- The visible back of a niche in a robot's head; it holds the forward camera.
- Datum: foot of the niche's back wall, on the centre line. The wall tips 14° forward.
- Niche: about 133 mm wide at 5 mm up and 139 mm at 190 mm up, where its sides run out; above that the wall stands out of the head, about 148 mm wide. Inside corners are rounded by 1.5 mm round the back wall, and by 5 mm between floor and sides.
- Back wall: a window 90 x 152 mm centred 122 mm up, and M3 threads 58 mm to each side at 203 mm up.
- Camera: 47 g, centred 173 mm up. Its body is 32 mm square and sits behind this part. An 18 mm threaded nose reaches 8 mm forward from the body and takes a ring 24 mm across and 4 mm thick.
- The camera needs 110° of clear view across, and protection from knocks.
- Air must pass through the window.
- Outdoors; the niche is open at the front and the top. 120 a year.

Collar, funnel and slots in one thin part, 120 times a year, suit printing in nylon powder: no mould, and no supports to clean out of the funnel. The plate is then painted.

It is 3 mm thick, because the camera's 8 mm nose must also carry its 4 mm ring. The outline follows the niche's sides with 1 mm of gap and starts 5 mm up, above the larger rounds at the floor; a 0.6 mm bevel at the back clears the wall's rounded corners.

Round the lens stands an oval collar, 100 x 64 mm at its foot and 18 mm high. The lens ends about 12 mm below the rim, so a knock lands on the collar. Inside, a funnel opens from 30 x 28 mm, enough for the ring, to 93 x 57 mm, which leaves about 150° of view across.

Fifteen slots, 18 x 2.5 mm, open into the window. Two 3.4 mm holes at the top take the screws.

The model, in build123d:

```python
"""Camera plate. The back of the niche, with the oval bezel; its face lies on z = 0, 3 mm in front of the niche's back wall, and y runs up from the wall's foot."""

import math
from build123d import *

def tan(degrees):
    return math.tan(math.radians(degrees))


SIDES = (1, -1)
CLEAR = {3: 3.4, 4: 4.5, 5: 5.5, 6: 6.6, 8: 9}  # clearance holes, ISO 273
WALL = 3
NICHE_HALF = 70
NICHE_H = 212
CAMERA_V, BEZEL, BEZEL_H, CAMERA_HOLE = 173, (98, 62), 18, 18.4
CAMERA_PLATE_SCREWS = [(s * 58, 203) for s in SIDES]
DRAFT = 1


def outline(*corners):
    """A flat polygon; a corner (x, y, r) is rounded."""
    with BuildSketch() as sketch:
        Polygon(*[corner[:2] for corner in corners], align=None)
        for x, y, r in (corner for corner in corners if len(corner) == 3):
            fillet(sketch.vertices().sort_by_distance((x, y, 0))[0], r)
    face = sketch.face()
    return Sketch([face if face.normal_at().Z > 0 else -face])


with BuildPart() as plate:
    with BuildSketch():
        add(outline(*[(s * (NICHE_HALF - 1 - (NICHE_H - v) * tan(DRAFT)), v, 3) for s, v in ((1, 5), (1, NICHE_H), (-1, NICHE_H), (-1, 5))]))
    extrude(amount=-WALL)
    chamfer(plate.faces().sort_by(Axis.Z)[0].edges(), 0.6)  # clears the niche's inside corners
    with BuildSketch():
        with Locations((0, CAMERA_V)):
            SlotOverall(BEZEL[0] + 2, BEZEL[1] + 2)
    extrude(amount=BEZEL_H, taper=3)
    for w, size in ((0, (30, 28)), (BEZEL_H, (BEZEL[0] - 5, BEZEL[1] - 5))):  # the funnel down to the lens
        with BuildSketch(Plane.XY.offset(w)):
            with Locations((0, CAMERA_V)):
                SlotOverall(*size)
    loft(mode=Mode.SUBTRACT)
    with Locations((0, CAMERA_V)):
        Hole(CAMERA_HOLE / 2)
    with Locations(*CAMERA_PLATE_SCREWS):
        Hole(CLEAR[3] / 2, 2 * WALL)
    with BuildSketch():  # vent slots
        with Locations((0, 68)):
            with GridLocations(22, 7, 3, 5):
                SlotOverall(18, 2.5)
    extrude(amount=-WALL, mode=Mode.SUBTRACT)

result = plate.part
```
